- Permanent hinge pin for the three main joints of a locking hand clamp; 60,000 a year.
- Each joint has a hardened steel plate, 6 mm thick with a 7 mm bore, between two cheeks of 2 mm sheet that stand 6.5 mm apart.
- One cheek is bored 7 mm and the other 6 mm, in line.
- The plate must turn freely after assembly, however hard the pin is fastened.
- Worst joint load 9.6 kN across the pin, shared by the two cheeks; it slides under part of that load at every closing.
- Occasional oil, grinding dust, damp.

The danger is a joint pinched tight when the rivet is set. A step prevents that. The shank is 6.85 mm and the tail 5.85 mm, and the shoulder between them sits at the inner face of the cheek with the smaller hole. Setting clamps that cheek between shoulder and rolled end, and can't draw the two cheeks together.

The thinner end sets the strength: 4800 / 26.9 = 178 MPa in shear. The hollow for rolling is only 0.6 mm deep at its rim, so the section is solid where it shears.

The journal must be hard and the rolled end soft. I cold head the rivet from 16MnCr5, case harden only the journal and anneal just the end that is rolled over, so that the core keeps its strength where it shears. Zinc plating and baking follow. The head is 9.5 mm across.

CAD program (CadQuery, mm):

```python
"""Pivot rivet."""

import math

import cadquery as cq

SHEET = 2
JAW_T = LINK_T = 6
FIXED_JAW_T = JAW_T + 0.3  # a fixed plate, riveted between the cheeks beside one of the joints; thicker than the plate that turns, it leaves that free
CHANNEL = FIXED_JAW_T + 0.2
HALF = CHANNEL / 2 + SHEET
PIVOT_D, TENON_D = 7, 6  # the holes for the rivet: in the lower cheek and the plate that turns, and in the upper cheek
PLAY = 0.15
HOLLOW_DEPTH = 0.6
PIVOT_RIVET = (PIVOT_D - PLAY, TENON_D - PLAY, HALF, 9.5, 1.6, 4.2)  # shank, tail, half the grip, head, head's height, hollow


def shoulder(shank, tail):
    """A stepped rivet is rolled over against this, under the upper cheek, and so can't pinch its joint."""
    return [(shank / 2, CHANNEL / 2), (tail / 2, CHANNEL / 2)] if tail < shank else []


def hollow_rivet(shank, tail, grip, head, high, hollow):
    """Semi-tubular, as set, with the rolled end up."""
    rim, floor = -grip - high / 3, grip - HOLLOW_DEPTH
    bottom = -grip - high
    rise = rim - bottom
    dome_r = ((head / 2) ** 2 + rise**2) / (2 * rise)  # the domed head is centred on the axis
    dome_mid = (head / 4, bottom + dome_r - math.sqrt(dome_r**2 - (head / 4) ** 2))
    return (
        cq.Workplane("XZ")
        .moveTo(hollow / 2, grip)
        .lineTo(hollow / 2, floor)
        .lineTo(0, floor - hollow / 8)
        .lineTo(0, bottom)
        .threePointArc(dome_mid, (head / 2, rim))
        .polyline(
            [(head / 2, -grip), (shank / 2, -grip), *shoulder(shank, tail), (tail / 2, grip), (head / 2, grip)],
            includeCurrent=True,
        )
        .threePointArc(((head + hollow) / 4, grip + (head - hollow) / 5), (hollow / 2, grip))
        .close()
        .revolve(360, (0, 0, 0), (0, 1, 0))
    )


result = hollow_rivet(*PIVOT_RIVET)
```
